Rain and dust must stay out of a switch box on a robot's deck. Box and lid share an outline of 146 x 74 mm with 6 mm corner radii and have walls 3 mm thick. Inside each corner, 66 and 30 mm from the box's middle, is an 11 mm round boss; from it a 5.5 mm collar stands up and stops the lid, so the closed joint is always 1.4 mm high. The lid's screws run down through the collars. What fills the joint must seal with light pressure, since the walls are plastic, and survive being opened now and then. The yearly need is two.

The joint has a fixed height of 1.4 mm, so the seal's free thickness sets its squeeze. A 2 mm sheet of closed-cell foam is pressed by 30%: enough to follow small unevenness in the walls, with little force on them. Closed cells don't soak up water.

The rim is 3 mm wide and follows the wall, 146 x 74 mm outside and 140 x 68 mm inside. At each corner it widens into a pad of 11 x 11 mm that covers the boss, so no water can creep in along a screw. The pads also fill the corners, where the rounded outside would leave the rim thin.

Each pad has a 6 mm hole, 0.5 mm wider than the collar. The four collars then locate the gasket while the lid goes on, and no glue is needed. The laser cuts it in one piece from flat sheet, without a die.

The part in build123d (millimetres):

```python
"""Lid gasket."""

from build123d import *

BOX = (146, 74, 56)
BOX_WALL = 3
BOX_BOSS = 10
BOX_CORNERS = [(sx * (BOX[0] / 2 - 7), sy * (BOX[1] / 2 - 7)) for sx in (-1, 1) for sy in (-1, 1)]
GASKET_T = 2
BOX_COLLAR = 5.5
CUT = Mode.SUBTRACT

with BuildPart() as part:
    with BuildSketch():
        RectangleRounded(*BOX[:2], 6)
        Rectangle(BOX[0] - 2 * BOX_WALL, BOX[1] - 2 * BOX_WALL, mode=CUT)
        with Locations(*BOX_CORNERS):
            RectangleRounded(BOX_BOSS + 1, BOX_BOSS + 1, 4)
            Circle(BOX_COLLAR / 2 + 0.25, mode=CUT)
    extrude(amount=GASKET_T)

result = part.part
```
